We need the front door of the air cabinet under a laboratory printer, 20 a year. It hides three air units and is opened to refill the humidifier.

Take the vertical hinge axis as x = y = 0, with y toward the back and z = 0 on the lower hinge lug. The upper lug is at z = 486. Both lugs hold 5 mm pins, and a 1 mm washer lies on the lower one. The cabinet's front is at y = 15, from x = 12 to 754.

A lock handle sits on the door's front at x = 732. Its barrel needs a 13 mm hole at z = 175, and its M4 screws are at z = 131 and 351.

Beside the hinge, two M8 bolt heads centred on x = -8, at z = 77 and 117, reach forward to y = 14.7. The door must swing past them and open by 180° or more. It gets wiped with damp cloths.

A 764 x 484 mm cover needs stiff edges more than thickness, so I bend one 1.5 mm sheet of DC01 into a shallow pan and powder-coat it. Laser cutting and a brake need no tooling at 20 a year.

The top and bottom flanges carry the pivot holes, 5.3 mm for the 5 mm pins. The height leaves 1 mm for the washer and 1 mm of play under the upper lug.

Three flanges are 24.5 mm deep and end 0.5 mm short of the cabinet. The hinge-side flange is only 20 mm deep. Its rear corner then swings on a radius of 14.1 mm (10 across, 10 back) and clears the bolt heads at 14.7 mm. At full depth the radius would be 17.6 mm, and the door would jam on them.

The lock's three holes are cut in the front with the outline.

The part in build123d (millimetres):

```python
"""Cabinet door, in the printer's coordinates: the hinge axis is at x = -662, y = -410, and the top of the lower hinge lug at z = 269."""

import math
from build123d import *

UP = (0, 0, 1)
DOWN = (0, 0, -1)
LEFT = (-1, 0, 0)
RIGHT = (1, 0, 0)
BACK = (0, 1, 0)
CUT = Mode.SUBTRACT


def at_y(y, points):
    return [(x, y, z) for x, z in points]


def at_z(z, points):
    return [(x, y, z) for x, y in points]


CLEAR = {2.5: 2.9, 3: 3.4, 4: 4.5, 5: 5.5, 6: 6.6, 8: 9}
SHEET, BEND_R = 1.5, 1.5
BEND = SHEET + BEND_R
DOOR_X = (-672, 92)
DOOR_Y = (-420, -395.5)
DOOR_Z = (270, 754)
PIVOT = (-662, -410)
PIVOT_D = 5
LOCK = (70, 444)
LOCK_SCREWS = [(LOCK[0], 400), (LOCK[0], 620)]


def aimed(points, way):
    """A place at each point whose -z runs along way."""
    return [Plane(p, z_dir=-Vector(way)).location for p in points]


def block(xs, ys, zs, mode=Mode.ADD):
    with Locations((sum(xs) / 2, sum(ys) / 2, sum(zs) / 2)):
        Box(abs(xs[1] - xs[0]), abs(ys[1] - ys[0]), abs(zs[1] - zs[0]), mode=mode)


def rods(points, way, d, length, mode=Mode.ADD):
    with Locations(*aimed(points, way)):
        Cylinder(d / 2, length, align=(Align.CENTER, Align.CENTER, Align.MAX), mode=mode)


def holes(points, way, d, depth):
    rods(points, way, d, depth, CUT)


def flange(at, out, up, width, leg, angle=90, t=SHEET):
    """A bend of one thickness' radius, and its leg. at: the middle of the edge where the bend starts, on the face that becomes the outside."""
    turn, outer, inner = math.radians(angle), 2 * t, t
    on = lambda r, a: (r * math.sin(a), outer - r * math.cos(a))
    tip = lambda r: (on(r, turn)[0] + leg * math.cos(turn), on(r, turn)[1] + leg * math.sin(turn))
    with BuildSketch(Plane(at, x_dir=out, z_dir=Vector(out).cross(Vector(up)))) as section:
        with BuildLine():
            for r in (outer, inner):
                ThreePointArc(on(r, 0), on(r, turn / 2), on(r, turn))
            Polyline(on(outer, turn), tip(outer), tip(inner), on(inner, turn))
            Line(on(outer, 0), on(inner, 0))
        make_face()
    extrude(section.sketch, width / 2, both=True)


def lock_holes(y):
    holes(at_y(y, LOCK_SCREWS), BACK, CLEAR[4], SHEET)
    holes(at_y(y, [LOCK]), BACK, 13, SHEET)


(x0, x1), (y0, y1), (z0, z1) = DOOR_X, DOOR_Y, DOOR_Z
with BuildPart() as part:
    block((x0 + BEND, x1 - BEND), (y0, y0 + SHEET), (z0 + BEND, z1 - BEND))
    for x, out, relief in ((x0 + BEND, LEFT, 4.5), (x1 - BEND, RIGHT, 0)):  # the hinge side swings past the leg's bolt heads
        flange((x, y0, (z0 + z1) / 2), out, BACK, z1 - z0 - 2 * BEND, y1 - y0 - BEND - relief)
    for z, out in ((z0 + BEND, DOWN), (z1 - BEND, UP)):
        flange(((x0 + x1) / 2, y0, z), out, BACK, x1 - x0 - 2 * BEND, y1 - y0 - BEND)
    holes(at_z(z0, [PIVOT]), UP, PIVOT_D + 0.3, z1 - z0)
    lock_holes(y0)

result = part.part
```
